Design the holder for a bearing pair at each end of a turntable's roll axis. It sits in an aluminium casting. Datum: the roll frame's end face, z outward along the axis.

- Casting: 96 mm H6 ground bore from z = 20 to 56, its mouth chamfered 0.5 mm, then a 128 mm recess; six M5 on 113 mm, the first at 30°.
- Bearings: two of 50 x 80 x 16 mm, from z = 28 to 60. At one end of the axis 2 mm spacers fix them on both sides; at the other they must slide. The same holder serves both.
- Turning collar: 58 mm, up to z = 28. Dust must be kept out without rubbing.
- Retaining gland: 100 mm across, seated at z = 66, six M4 on 89 mm. Its 79.9 mm nose reaches in to z = 61.7; over the spacers it stands 0.3 mm off its seat and clamps them.
- Load: 47 kg in any direction.
- It must come out again for service.
- 40 a year.

The bearings need a seat that expands as they do, so the holder is a C45 sleeve in the aluminium. It is turned, and its bore and outside are ground in one holding to keep them concentric.

The outside is 96.02 mm, a light press in the nominal 96 mm bore. The press closes the bore by about 0.01 mm, so I grind it to 80.015 mm and the sliding pair stays free. Both diameters are held within 0.01 mm: the outside at 96.01 to 96.02 mm, the bore at 80.015 to 80.025 mm. The casting's H6 bore may be 96 to 96.022 mm, so the fit runs from 0.02 mm tight to 0.012 mm loose. A loose sleeve is held by its six M5 screws: at 4 kN each and a friction of 0.1 they hold 2.4 kN, against a load of 0.46 kN.

The inner shoulder is at z = 26. In a plain corner the square-edged spacer, only 0.1 mm clear of the bore, would ride on the radius that the grinding wheel leaves, so a groove of 81 mm diameter runs from z = 26 to 27.5. It ends 0.5 mm short of the spacer's outer face, so the bore still centres the spacer and keeps it from dropping into the groove. With spacers the pair is fixed; without them it has nearly 2 mm to move each way. Below the shoulder a 3 mm lip of 58.5 mm bore runs 0.25 mm off the collar, and the gap is packed with grease at each assembly. An open gap of 0.5 mm at so short a lip would keep out coarse dust, but not fine dust.

A 126 mm flange, 10 mm thick, takes six M5 screws and the gland's M4 threads. Two more M5 threads take jacking screws, which push the sleeve out of its press fit.

The model, in CadQuery:

```python
"""Roll cartridge."""

import cadquery as cq

THREAD_PITCH = {4: 0.7, 5: 0.8}
TAP_DRILL = {4: 3.3, 5: 4.2}
CLEARANCE = {4: 4.5, 5: 5.5}
GRIP = 0.02  # a ground spigot that places an axis is so much over its register, and is drawn home by its screws
EDGE = 0.5  # lead-in on turned edges and on the mouths of registers

gap = 20
bearing = (50, 80, 16)  # 7010
collar_d = 58
cartridge_d, cartridge_ease = 96, 0.015
cartridge_flange_d, cartridge_flange = 126, 10
cartridge_circle, cartridge_screw = 113, 5
gland_bore, gland_circle, gland_screw = 72, 89, 4

# z runs outward along the joint's axis from the face of the frame that it carries
spacer = 2
lip = gap + 1
pair = lip + 7
pair_end = pair + 2 * bearing[2]
mouth = pair_end + 6
step = mouth - cartridge_flange
cartridge_bore = bearing[1] + cartridge_ease  # the bore closes as the cartridge is pressed in, and the floating pair must still slide

spigot_r = (cartridge_d + GRIP) / 2
flange_r = cartridge_flange_d / 2
lip_r = (collar_d + 0.5) / 2
gland_r = gland_bore / 2
relief_r = (bearing[1] + 1) / 2
bore_r = cartridge_bore / 2

# The sleeve that holds a bearing pair; its lip makes a dust gap on the trunnion's collar, which is packed with grease.
profile = [
    (lip_r + EDGE, lip),
    (spigot_r - EDGE, lip),
    (spigot_r, lip + EDGE),
    (spigot_r, step),
    (flange_r - EDGE, step),
    (flange_r, step + EDGE),
    (flange_r, mouth - EDGE),
    (flange_r - EDGE, mouth),
    (bore_r + EDGE, mouth),
    (bore_r, mouth - EDGE),
    # relief for the grinding wheel, shorter than the spacer, which the bore still centres
    (bore_r, pair - 0.5),
    (relief_r, pair - 0.5),
    (relief_r, pair - spacer),
    (gland_r + EDGE, pair - spacer),
    (gland_r, pair - spacer - EDGE),
    (gland_r, lip + 3),
    (lip_r + EDGE, lip + 3),
    (lip_r, lip + 3 - EDGE),
    (lip_r, lip + EDGE),
]

result = (
    cq.Workplane("XZ")
    .polyline(profile)
    .close()
    .revolve(360, (0, 0, 0), (0, 1, 0))
    .faces(">Z")
    .workplane(origin=(0, 0, mouth))
    .polarArray(cartridge_circle / 2, 30, 360, 6)
    .hole(CLEARANCE[cartridge_screw], mouth - step)
    .polarArray(gland_circle / 2, 0, 360, 6)
    .hole(gland_screw, 8)
    .polarArray(gland_circle / 2, 0, 360, 6)
    .hole(TAP_DRILL[gland_screw], 8 + 3 * THREAD_PITCH[gland_screw])
    .polarArray(cartridge_circle / 2, 15, 360, 2)
    .hole(cartridge_screw, mouth - step)  # for jacking screws
)
```
